In a clean bench, a pressurised air box is drawn down onto the main filter. This part is the box's foot: it presses on the filter's upper gasket and takes the bolts. Positions are from the filter's centre.

- Gasket: 780 x 560 mm outside, 18 mm wide, up to 2 mm off centre sideways. Squeezed, it pushes up with 1,170 N in all.
- The box's walls are welded on top, 381 mm to each side and 271 mm to front and rear.
- Six M6 bolts come from below, at ±403.5 mm sideways and 0 and ±250 mm front to back. Nobody can reach their upper ends.
- A spring 17 mm across pushes up around each bolt. Inside it a fixed steel sleeve, 12 mm across, stops the frame once the gasket is squeezed from 8 to 5.3 mm.
- Cabinet walls stand at ±415.5 mm. The frame rises 10 mm between them when the filter is changed.
- A 5 mm hose runs upward 403.5 mm to the right and 140 mm forward.
- 400 a year.

The bolts stand outside the box's walls, so the frame has to carry their pull inward to the gasket. Each bolt holds 1,170 / 6 = 195 N at a lever of 403.5 - 381 = 22.5 mm, or 4,390 N mm. Tightened further, it only presses the frame onto its sleeve, in line with the bolt, and adds nothing to this. If a strip 45 mm wide shares that, 3 mm steel sees 4,390 / 67.5 = 65 MPa. In 1.2 mm sheet it would be about 400 MPa, and the edge would bend.

The frame is a flat ring, laser cut from 3 mm DC01 steel and powder coated after welding.

- **Opening:** 736 x 516 mm. The seat reaches 4 mm inside the gasket, so a filter lying 2 mm off centre still seals over its full width.
- **Outside:** 825 x 564 mm. The edge lies 9 mm beyond the bolts, enough to cover the springs' 8.5 mm radius, and leaves 3 mm to each wall for the lift.
- **Bolt holes:** 8.7 mm, for M6 clinch nuts that need no holding.
- **Notch:** 20 mm long and 16 mm deep in the right edge, so the hose passes untouched.

The part in build123d (millimetres):

```python
"""Clamp frame, placed as in the bench: x runs to the right from the filter's centre, y = 0 is the bench's back and z = 0 the floor.
The front lies toward -y, the filter's centre at y = -330, and the frame's underside at z = 1320.8."""

from math import cos, radians, tan
from build123d import *

DOWN = (180, 0, 0)
SIDES = {"left": -1, "right": 1}
T = 1.2
BASE = 650
CEILING = 1210
CHAMBER = 30
SHELF = CEILING + CHAMBER
TUBE = 40
TUBE_WALL = 1.5
STAND_X = 473
STAND_DEPTH = 685
SIDE_RAIL = STAND_DEPTH - TUBE
TOP_BOLTS = (80, SIDE_RAIL - 80)
FILTER = (780, 560)
FILTER_H = 69
FILTER_RIM = 18
FILTER_Y = -330
SQUEEZED = 5.3
FILTER_PLAY = 2
FILTER_OPEN = tuple(size - 2 * FILTER_RIM for size in FILTER)
SEAT_OPEN = tuple(size - 4 * FILTER_PLAY for size in FILTER_OPEN)  # the gaskets stay wholly on their seats
FILTER_Z = SHELF + T + SQUEEZED
CLAMP_Z, CLAMP_T, CLAMP_X, CLAMP_PITCH, CLAMP_EDGE = FILTER_Z + FILTER_H + SQUEEZED, 3, 403.5, 250, 9
HOOD_X, HOOD_Y = ((size - FILTER_RIM) / 2 for size in FILTER)  # its walls stand over the middle of the gasket
HOOD_Z = CLAMP_Z + CLAMP_T
HOOD_H = 125
SKIRT = 25
SLOPE = 32
DECK, DECK_X = HOOD_Z + HOOD_H, HOOD_X - (HOOD_H - T - SKIRT) / tan(radians(SLOPE))


def on_slope(x, y):
    """On the right flank of the plenum's hood."""
    return Location((DECK_X, y, DECK - T), (0, SLOPE, 0)) * Pos((x - DECK_X) / cos(radians(SLOPE)), 0, T)


def behind(places, grip):
    """The places of the nuts on the far side of what screws at these places clamp."""
    return [at * Location((0, 0, -grip), DOWN) for at in places]


BASE_BOLTS = {s: [Location((s * STAND_X, -TUBE / 2 - y, BASE - TUBE_WALL), DOWN) for y in TOP_BOLTS] for s in (-1, 1)}
CLAMP_BOLTS = [Location((s * CLAMP_X, FILTER_Y + j * CLAMP_PITCH, SHELF), DOWN) for s in (-1, 1) for j in (-1, 0, 1)]  # turned from the work zone
TAPS = [on_slope(310, -450), Location((CLAMP_X, -470, SHELF + T))]  # pressure over and under the filter
NUTS_M6 = {**{f"Outer skin {name}-1": behind(BASE_BOLTS[s], TUBE_WALL + T) for name, s in SIDES.items()},
           "Clamp frame-1": behind(CLAMP_BOLTS, HOOD_Z - SHELF)}
CLINCH_M6 = 8.7


def holes(d, places, reach=8):
    """Round holes through the wall at each place."""
    with Locations(*places):
        Cylinder(d / 2, 2 * reach, mode=Mode.SUBTRACT)


def opening(place, width, height, radius=2, reach=3):
    with BuildSketch(place) as shape:
        RectangleRounded(width, height, radius)
    extrude(shape.sketch, reach, both=True, mode=Mode.SUBTRACT)


def ring(outer, inner, t):
    with BuildPart() as frame:
        with BuildSketch():
            RectangleRounded(*outer, 2)
            RectangleRounded(*inner, 2, mode=Mode.SUBTRACT)
        extrude(amount=t)
    return frame.part


with BuildPart() as frame:
    add(ring((2 * (CLAMP_X + CLAMP_EDGE), FILTER[1] + 2 * FILTER_PLAY), SEAT_OPEN, CLAMP_T).moved(Pos(0, FILTER_Y, CLAMP_Z)))
    holes(CLINCH_M6, NUTS_M6["Clamp frame-1"])
    opening(TAPS[1] * Pos(CLAMP_EDGE, 0, 0), 32, 20, 4, HOOD_H)  # for the hose

result = frame.part
```
